Tie together the tops of two upright walls that carry a toy robot's lifting fork. When one prong hits an obstacle, with up to 28 N, one wall tries to move back ahead of the other and both try to splay.

The datum is the midpoint between two tabs, one on each wall. The walls are 3 mm thick, with middles 98 mm apart. Their tabs point rearward and are 9.05 mm high, 3 mm wide and 3 mm long. Below, the controller case's top lies 8.8 mm under the tabs' centreline. Behind the walls' rear edges there is 5.5 mm before the first push button.

It is fitted by a child's hands, from the rear, once the fork is in place. Dry indoor use, 300 a year.

Tabs 3 mm long suit a plate 3 mm thick: they end flush, and 2.5 mm remains before the push button. So the bridge is one strip of laser-cut MDF, 112 x 16 mm.

Its holes are 98 mm apart and hold the walls at that distance. They are crosses with 9 mm arms, of which the upright arm takes the wall's tab. The tab is 0.05 mm higher than its hole, and this tight fit alone keeps the strip on. So the laser's kerf is first set on a test piece, until it takes some 35 N to seat a tab. A tab 9 mm high resists the wall's leaning in or out better than a small round peg would.

The strip is 16 mm high. That leaves 3.5 mm of material above and below each hole, and 0.8 mm over the controller case. At the ends 2.5 mm remains outside the holes. The corners are rounded to 2.5 mm for small hands. It is symmetrical both ways, so a child can't fit it wrongly.

CAD program (CadQuery, mm):

```python
"""Bridge, flat as it is cut: x runs along the strip, y up when fitted, z forward from its rear face. The origin is midway between the holes."""

import cadquery as cq

LEFT, RIGHT = 1, -1
SIDES = (LEFT, RIGHT)
SHEET = 3                 # set to the batch of MDF before cutting
CROSS = 9                 # length of each arm of a cross hole
WALL_X = 49
BRIDGE_HALF = 56
BRIDGE_H = 16


def cross_holes(body, *places):
    holes = cq.Workplane("XY").pushPoints(places)
    return (
        body
        .cut(holes.rect(CROSS, SHEET).extrude(SHEET))
        .cut(holes.rect(SHEET, CROSS).extrude(SHEET))
    )


bridge = (
    cq.Workplane("XY")
    .rect(2 * BRIDGE_HALF, BRIDGE_H)
    .extrude(SHEET)
    .edges("|Z")
    .fillet(2.5)
)

result = cross_holes(bridge, *((side * WALL_X, 0) for side in SIDES))
```
